- Carries a valve's closing tip up and down 2.5 mm inside a sealing bellows. Its foot is in clean gas, the rest is dry.
- Datum: lower end face, valve open.
- Tip: M5 stud 8 long, first 2 plain, over a sealing washer 0.6 thick and 7.15 across. Tightened to 1.5 N m; the stem must be held from its dry end.
- Bellows: 12 × 8.4, three 0.07 plies, flat lower rim 1.9 up, to be welded gas tight.
- Guide: 6.35 bore from 16.1 to 28.3 up; 2.5 higher when shut.
- Push: a 5 mm ball, centre 39.0 up.
- Pull: three 2.5 mm balls on a 3.7 radius, centres 34.65 up, in a 6.5 bore. They must not carry the push.
- Push 900 N, at worst 1.9 kN; pull 68 N.
- 4,000 a year.

Gas touches the foot and the bellows is welded to it, so the stem is 316L, turned from bar.

The foot ends in a lip 0.35 mm thick that stands 0.8 mm free. It is close to the bellows' 0.21 mm of plies, so an edge weld melts both together. An 8.35 mm pilot centres the lowest fold.

A 7.9 mm core leaves 1.45 mm round the M5 thread. Above 14 mm the stem drops to 6.30 mm and slides in the guide with 0.05 mm play.

A 90° socket takes the push ball. The groove for the pulling balls is 0.5 mm longer than its round section. That slack lies below them, so they stay unloaded on closing. The groove leaves a 4.7 mm neck, the weakest section: 1.9 kN / 17.3 mm² = 110 MPa.

Two flats, 5 mm across, hold the stem while the tip is tightened.

CAD program (CadQuery, mm):

```python
"""Stem."""

from math import radians, tan
import cadquery as cq

M5 = 5
M5_CORE = 4.2
PLAY, EDGE = 0.05, 0.3
DRILL_POINT = 140
BELLOWS_OD = 12
BELLOWS_ID = 8.4
PILOT_H = 0.6
LIP_T, LIP_H = 0.35, 0.8  # the bellows' lower rim lies flush with this thin lip, so that an edge weld takes all plies
BUSH_BORE = 6.35
RECESS_D, RECESS_L = 7.2, 0.6  # the gasket fills this recess round the stud's shank, and brakes the thread
STEM_L, STEM_D, FOOT_T, CORE_D, CORE_TOP = 37.8, BUSH_BORE - PLAY, 1.9, 7.9, 14
SHANK_BORE, SHANK_BORE_L, STEM_TAP, STEM_DRILL = 5.3, 2.8, 9.4, 11.8
HOLD_AF, HOLD_Z, HOLD_H = 5, 28.2, 4  # dry flats that hold the stem while the tip is turned
GROOVE_Z, GROOVE_R, SOCKET_D = 34.4, 1.35, 4.6
GROOVE_SLACK = 0.5  # lies under the balls and keeps the closing load off them; they pull after 0.2 of end play
SWIVEL_R = 3.7


def cone(large, small=0, angle=DRILL_POINT):
    """Height of a cone between two diameters."""
    return (large - small) / 2 / tan(radians(angle / 2))


def half_section(*points):
    """The outline to revolve about Z, from (diameter, height) corners."""
    return cq.Workplane("XZ").polyline([(d / 2, z) for d, z in points]).close()


def drilling(diameter, depth):
    """The room that a drill leaves, point up."""
    return half_section((0, 0), (diameter, 0), (diameter, depth), (0, depth + cone(diameter))).revolve()


foot, under, pilot = BELLOWS_OD - 2 * LIP_H, FOOT_T - LIP_T, BELLOWS_ID - PLAY
stem = half_section(
    (0, 0), (foot, 0), (foot, under), (BELLOWS_OD, under), (BELLOWS_OD, FOOT_T),  # foot and weld lip
    (pilot, FOOT_T), (pilot, FOOT_T + PILOT_H), (CORE_D, FOOT_T + PILOT_H), (CORE_D, CORE_TOP),
    (STEM_D, CORE_TOP), (STEM_D, STEM_L - EDGE), (STEM_D - 2 * EDGE, STEM_L),
    (SOCKET_D, STEM_L), (0, STEM_L - SOCKET_D / 2),
).revolve()

groove = (
    cq.Workplane("XZ")
    .pushPoints([(SWIVEL_R, GROOVE_Z)])
    .slot2D(GROOVE_SLACK + 2 * GROOVE_R, 2 * GROOVE_R, 90)
    .revolve()
)
stem = stem.cut(groove)

for diameter, depth in ((RECESS_D, RECESS_L), (SHANK_BORE, SHANK_BORE_L), (M5, STEM_TAP)):
    stem = stem.cut(cq.Workplane("XY").circle(diameter / 2).extrude(depth))
stem = stem.cut(drilling(M5_CORE, STEM_DRILL))

flats = (  # spanner flats
    cq.Workplane("XY", origin=(0, 0, HOLD_Z))
    .rarray(1, 2 * HOLD_AF, 1, 2)
    .box(STEM_D, HOLD_AF, HOLD_H, centered=(True, True, False))
)
result = stem.cut(flats)
```
